- Carries a toy robot's driven wheel, 76 mm across, and brings it the gearbox's torque.
- Datum: inner edge of the wheel; z outward along the axle, mm.
- Gear: z −28.3 to −9.7, with a cross hole 4.86 over arms 1.86 thick, a little wider at both ends (5.02).
- Chassis wall: z −6.7 to −4.7, hole 6.5.
- Clutch: z 0 to 4.1, same cross hole, with room for parts up to 6.2 across to pass.
- Hub: z 4.2 to 22.5, same cross hole. Inside it a ledge at z 19.2 faces outward, in pockets open to the outside.
- Fitting: pushed in from outside by hand, then the wheel and hub; must come apart for repair.
- Loads: 0.15 N m; 3.2 N of weight at z 10; an 80 N tug on the wheel.
- 120,000 a year.

Snapping in by hand calls for a springy material, so the axle is one acetal moulding, 51 mm long.

Between its ends it is a cross, 4.8 mm over arms 1.8 mm thick, and stouter between gear and wheel. At 0.15 N m the thin arms see about 18 MPa in shear. Each end is a flat blade, forked by a slot 1.9 mm wide that ends 6.9 mm behind the barbs, one of 0.6 mm on each prong. Bending a prong in by 0.6 mm strains it 1.5 × 1.45 × 0.6 / 6.9² = 2.7%, which acetal takes for a few fittings. The barbs' backs are undercut by 15°, outer edges toward the gear and the hub's ledge. An 80 N tug presses on 1.8 mm² at the gear, or 45 MPa, which they bear. But it pulls 1.08 mm outside each prong's centre, and so bends the tip in by 40 × 1.08 × 6.9² / (2 × 2700 × 0.457) = 0.83 mm, where the barb catches by only 0.49 mm. Without friction, which grease can take away, square barbs would let go at about 47 N. On the undercut the tug also pushes each prong outward with 40 × tan 15° = 10.7 N, which bends the tip out by 10.7 × 6.9³ / (3 × 2700 × 0.457) = 0.95 mm, so the barbs stay caught.

That takes faces that slope alike; on flat ones the undercut barbs would bear on their outer edges alone, 1.33 mm outside each prong's centre, and let go at about 47 × 1.08 / 1.33 = 38 N, sooner than square ones. The designers of gear and hub are therefore asked, before the axle is made, to slope the faces behind the barbs by 15°, from the hole's edge to 3.2 mm from the axis, where they lie 0.2 mm deeper. The gear needs this at all four arms of its hole and at both ends, since the axle fits it either way round and one gear serves left and right.

For repair the barbs can still be pinched, once the parts are pushed together: their roots then stand 0.3 mm off gear and ledge, and the undercut takes 0.6 × tan 15° = 0.16 mm of that.

A 6 mm shoulder at z −9.55 stops the axle against the gear. A second 6 mm band runs inside the chassis's hole with 0.25 mm of room, so the wall helps in a knock. A third backs up the clutch.

CAD program (CadQuery, mm):

```python
"""Cross axle. In the wheel's coordinates; one pair of barbs catches behind the output gear, the other in the hub."""

import math
import cadquery as cq

WHEEL_X = 40  # inner edge of the rim
HUB_LEDGE = 19.2
CROSS, CROSS_ARM, AXLE_D = 4.8, 1.8, 6
PRONG_L, BARB, NOSE = 7, 0.6, 1.8  # its forked ends go in at 10 N
UNDERCUT = 15  # degrees, on the barbs' backs, so that a tug can't bend the prongs in; gear and hub must slope to match
GEARBOX_X = 21
CASE_HALF = 9.3
END_PLAY = 0.15


def both(half):
    """A symmetric outline from its right half."""
    return half + [(-x, y) for x, y in half[::-1]]


def post(d, z0, z1):
    """A round post, d across."""
    return cq.Workplane("XY", origin=(0, 0, z0)).circle(d / 2).extrude(z1 - z0)


def cross(size, arm):
    s, a = size / 2, arm / 2
    return both([(a, -s), (a, -a), (s, -a), (s, a), (a, a), (a, s)])


s, a = CROSS / 2, CROSS_ARM / 2
inner, collar, outer = GEARBOX_X - CASE_HALF - WHEEL_X - END_PLAY, GEARBOX_X + CASE_HALF - WHEEL_X + END_PLAY, HUB_LEDGE + 0.1
barb = [(s, 0), (s + BARB, -BARB * math.tan(math.radians(UNDERCUT))), (s + BARB, 0.55), (s - 0.2, NOSE)]

axle = (
    cq.Workplane("XZ")
    .polyline(both([(x, inner - z) for x, z in barb[::-1]] + [(x, outer + z) for x, z in barb]))
    .close()
    .extrude(a, both=True)
)
axle = axle.union(
    cq.Workplane("YZ")
    .polyline(both([(s - 1, inner + PRONG_L), (s, inner + PRONG_L + 1), (s, outer - PRONG_L - 1), (s - 1, outer - PRONG_L)]))
    .close()
    .extrude(a, both=True)
)

# forks
for z0, z1 in ((inner - 4, inner + PRONG_L - 0.1), (outer - PRONG_L + 0.1, outer + 4)):
    slot = cq.Workplane("XY").box(2 * (a + 0.05), 6, z1 - z0).edges("|Y").fillet(0.8)
    axle = axle.cut(slot.translate((0, 0, (z0 + z1) / 2)))

ribs = (
    cq.Workplane("XY", origin=(0, 0, collar))
    .polyline(cross(AXLE_D + 1, CROSS_ARM + 0.6))
    .close()
    .extrude(-0.1 - collar)
    .intersect(post(AXLE_D, collar, -0.1))
)
axle = axle.union(ribs)

# shoulders, and the journal that the chassis backs up
for z0, z1 in ((collar, collar + 1.2), (-6.8, -4.6), (-1.6, -0.1)):
    axle = axle.union(post(AXLE_D, z0, z1))

result = axle
```
